- The middle piece of a robot's ankle: the shin pitches on it about x, the foot rolls on it about y. Both axes meet at the datum.
- Shin fork: inner faces at x = ±12.5. A hardened pin, 10 x 40, runs through both prongs in bushes and must be fast in this part.
- Foot posts: inner faces at y = ±18, each with a 1 mm thrust washer of 16 outside. The part should have 0.3 mm of play between the washers.
- Roll pins: two hardened pins, 8 x 20, reach in from y = ±28 to ±8, turn in the posts' bushes, and must be fast here too.
- Below, the foot's saddle lies at z = -20.
- Load: up to 3.2 kN between shin and foot, changing direction with each step.
- 200 a year; indoor use.

Three pins have to sit tight in a very small body, so this is a plain block of tempered 42CrMo4, milled, reamed and blackened.

Its length follows from the washers: 33.7 mm, which leaves the 0.3 of play. Across the fork it is 24.6 wide, with 0.2 free on each side. It is 18 high, so 4 mm of steel remains above and below the pitch pin.

The pitch bore is reamed 0.03 under the pin's 10 mm, right through. The roll bores are 0.02 under 8 mm and run on until they open into it. Each roll pin reaches in 8.85 mm, but the bore's lead-in takes 0.5 of that and the pin's own chamfer 0.4, so it grips over only 7.95 mm. With half of 3.2 kN acting in the middle of its bush, the bore's edge sees about 227 MPa, in alternating directions. That is why I choose steel and not aluminium. The block's corners are rounded 1 mm.

CAD program (build123d, mm):

```python
"""Ankle cross. The pitch pin is pressed through it; the two roll pins are pressed into its ends, which run on the posts' thrust washers."""

import math
from build123d import *

LEAD_IN = 0.5
DRIVEN = 0.03
SNUG = 0.02
X, Y, Z = Vector(1, 0, 0), Vector(0, 1, 0), Vector(0, 0, 1)
WAYS = {"x": X, "y": Y, "z": Z}
CUT = Mode.SUBTRACT


def sin(degrees):
    return math.sin(math.radians(degrees))


def cos(degrees):
    return math.cos(math.radians(degrees))


def facing(origin, out, across=None):
    """The place of a round unit: its z points along out, its x along across."""
    return Plane(Vector(origin), x_dir=across, z_dir=out).location


ANKLE_FORK = (12.5, 20.5)
CROSS_HALF = 18
ROLL_PIN = 8
PITCH_PIN = 10
ROLL_WASHER = (8.2, 16, 1)  # inside, outside, thickness; takes the thrust along the roll axis, from the cross into a post
ROLL_END_PLAY = 0.3  # of the cross between its two washers


def outline(*corners):
    """A polygon; a third number rounds that corner."""
    points = [Vector(c[0], c[1]) for c in corners]
    with BuildSketch() as s:
        with BuildLine():
            ends = []
            for c, here, before, after in zip(corners, points, points[-1:] + points, points[1:] + points):
                r, a, b = (*c, 0)[2], (before - here).normalized(), (after - here).normalized()
                half = a.get_angle(b) / 2
                back = r * cos(half) / sin(half)
                ends.append((here + a * back, here + b * back))
                if back > 1e-6:
                    ThreePointArc(ends[-1][0], here + (a + b).normalized() * (r / sin(half) - r), ends[-1][1])
            for (_, start), (end, _) in zip(ends, ends[1:] + ends):
                if (end - start).length > 1e-6:
                    Line(start, end)
        make_face()
    return s.sketch


def oblong(u0, u1, v0, v1, r=0):
    return outline((u0, v0, r), (u1, v0, r), (u1, v1, r), (u0, v1, r))


def slab(sketch, axis, a, b, mode=Mode.ADD):
    """Extrudes a sketch along an axis from level a to level b."""
    plane = {"x": Plane.YZ.offset(a), "y": Plane.XZ.offset(-a), "z": Plane.XY.offset(a)}[axis]
    return extrude([face.moved(plane.location) for face in sketch.faces()], b - a, dir=WAYS[axis], mode=mode)


def pegs(points, way, d, start, end, mode=Mode.ADD):
    """Cylinders along way, from start to end as measured from each point."""
    with Locations(*[facing(Vector(p) + way * start, way) for p in points]):
        Cylinder(d / 2, end - start, align=(Align.CENTER, Align.CENTER, Align.MIN), mode=mode)


def holes(points, way, d, start, end):
    pegs(points, way, d, start, end, CUT)


def seat_bore(point, way, d, depth):
    """A bore with its lead-in, from a face at point inward along way."""
    holes([point], way, d, 0, depth)
    with Locations(facing(point, way)):
        Cone(d / 2 + LEAD_IN, d / 2, LEAD_IN, align=(Align.CENTER, Align.CENTER, Align.MIN), mode=CUT)


end = CROSS_HALF - ROLL_WASHER[2] - ROLL_END_PLAY / 2
with BuildPart() as p:
    slab(oblong(-end, end, -9, 9, 1), "x", 0.2 - ANKLE_FORK[0], ANKLE_FORK[0] - 0.2)
    seat_bore((ANKLE_FORK[0] - 0.2, 0, 0), -X, PITCH_PIN - DRIVEN, 2 * ANKLE_FORK[0])
    for s in (1, -1):
        seat_bore((0, s * end, 0), Y * -s, ROLL_PIN - SNUG, CROSS_HALF)

result = p.part
```
